A servo motor's rear lid needs a seal against dust and splashing water, to IP54, that survives being opened for service. The lid drops into a recess whose outline joins a 113.8 mm circle and two crossed rectangles of 114.8 × 68.8 mm with 5.4 mm corners, blended by 12.6 mm radii; the ledge at its foot, the datum, is about 3.2 mm wide, but only 2.1 mm where the counterbores of the rear housing's four screws cut into it. Four M4 screws on a 98 mm circle, on the diagonals, pull the lid down onto steel-backed sealing washers, 7 mm across and 1 mm thick, which rest on the ledge's bosses, so the lid always stops 1 mm above the ledge. Yearly need: 5,000.

The washers fix the closed gap at 1 mm, so the seal must be soft enough not to hold the lid off them. Closed-cell foam 1.5 mm thick is squeezed by a third, which takes little force and cannot be overtightened. It is cut from sheet on a steel-rule die, a cheap tool for a flat shape.

The band is 3.2 mm wide, like the ledge, and its outer edge stands 0.3 mm inside the recess so that it drops in easily. That leaves 2.9 mm of the band bearing on the ledge, and 1.8 mm beside the four counterbores, still an unbroken ring. At each screw the band widens into a pad with a 7 mm hole. The sealing washer sits in that hole, so the gasket keeps the four washers in place while the lid goes on. Being one closed piece, it has no joint to leak.

The part in CadQuery (millimetres):

```python
"""Lid gasket."""

import math
import cadquery as cq

FRAME = 120
RIB_R, RIB_XY, TUBE_R, COVE_R = 8, (29, 52), 59.5, 10
SEAL_RING = (4.5, 7, 1)  # bonded seal for M4: bore, outside, thickness
LID_SEAT_INSET = 2.6
LID_PLAY = 0.3
LID_PCD = 98
GASKET_T, GASKET_W = 1.5, 3.2  # closed-cell foam, squeezed by a third: the lid seats on four bonded seals, which sit in the gasket


def polar(radius, angle):
    return radius * math.cos(math.radians(angle)), radius * math.sin(math.radians(angle))


def circle_of(diameter, count, start=0):
    return [polar(diameter / 2, start + 360 * k / count) for k in range(count)]


LID_SCREWS = circle_of(LID_PCD, 4, 45)


def frame_section(height, inset=0):
    """The motor's section: a tube, four flat sides and eight screw ribs."""
    across, wide, rib = FRAME - 2 * inset, 2 * (RIB_XY[0] + RIB_R - inset), RIB_R - inset
    tube = cq.Workplane("XY").circle(TUBE_R - inset).extrude(height)
    flats_x = cq.Workplane("XY").rect(across, wide).extrude(height).edges("|Z").fillet(rib)
    flats_y = cq.Workplane("XY").rect(wide, across).extrude(height).edges("|Z").fillet(rib)
    return (
        tube.union(flats_x)
        .union(flats_y)
        .edges("|Z")
        .filter(lambda e: abs(math.hypot(e.Center().x, e.Center().y) - TUBE_R + inset) < 0.01)
        .fillet(COVE_R + inset)
    )


def gasket_opening():
    seal_lands = cq.Workplane("XY").pushPoints(LID_SCREWS).circle(SEAL_RING[1] / 2 + GASKET_W).extrude(GASKET_T)
    return frame_section(GASKET_T, LID_SEAT_INSET + LID_PLAY + GASKET_W).cut(seal_lands)


seals = cq.Workplane("XY").pushPoints(LID_SCREWS).circle(SEAL_RING[1] / 2).extrude(GASKET_T)

gasket = frame_section(GASKET_T, LID_SEAT_INSET + LID_PLAY).cut(gasket_opening()).cut(seals)

result = gasket
```
